A plate that carries filling heads rises and falls 70 mm, 40 times a minute, on a round column. This part slides on a fixed upright rod, 20 mm in diameter, and so keeps the plate from turning. It hangs under the plate, which is 25 mm thick and has a 26 mm hole for the rod. Measured from the plate's underside in its top position, the rod's post has a shoulder 160 mm below. A finger must never be trapped there, so 25 mm has to stay free at the bottom of the stroke. The sideways load is about 20 N, from a screwing tool's 8 N m at a radius of 425 mm. The air holds ethanol vapour, and oil is unwelcome. Twenty a year.

With 160 mm to the shoulder, 70 mm of stroke and 25 mm for a finger, the block may be 65 mm tall. I make it a 55 mm cube, which leaves 35 mm.

The load is tiny, so a bought plastic flanged bush, 20 x 23 mm, runs dry on the rod. Over its 20 mm length, 20 N gives 0.05 MPa. The block is milled from aluminium and reamed 23 mm right through; below the bush the rod has 1.5 mm of air all round.

A recess of 30.5 mm, 1.5 mm deep, takes the bush's flange in the top face. Once the block is screwed up, the plate shuts the flange in, so the bush cannot creep out upwards.

Two M6 threads, 18 mm deep and 42 mm apart, take screws from above and stay clear of the flange.

The model, in FreeCAD:

```python
"""Stay block."""

import FreeCAD as App
import Part
from FreeCAD import Vector

PITCH = {6: 1}
STAY_BLOCK, STAY_BOLTS, STAY_BUSH, STAY_FLANGE = 55, 38, 23, (30, 1.5)


def drill(shape, d, depth, *places):
    """Holes that go down from the places."""
    for place in places:
        shape = shape.cut(Part.makeCylinder(d / 2, depth, place, Vector(0, 0, -1)))
    return shape


def tap(shape, d, depth, *places):
    """Blind tapped holes: the thread at its major diameter, the core hole two pitches deeper."""
    shape = drill(shape, d, depth, *places)
    return drill(shape, round(d - PITCH[d], 1), depth + 2 * PITCH[d], *places)


guide = Part.makeBox(STAY_BLOCK, STAY_BLOCK, STAY_BLOCK,
                     Vector(-STAY_BLOCK / 2, -STAY_BLOCK / 2, -STAY_BLOCK))
guide = drill(guide, STAY_BUSH, STAY_BLOCK, Vector())
guide = drill(guide, STAY_FLANGE[0] + 0.5, STAY_FLANGE[1], Vector())  # the head plate shuts the bush's flange in
guide = tap(guide, 6, 18, Vector(0, STAY_BOLTS / 2 + 2, 0), Vector(0, -STAY_BOLTS / 2 - 2, 0))

result = guide.removeSplitter()
Part.show(result)
```
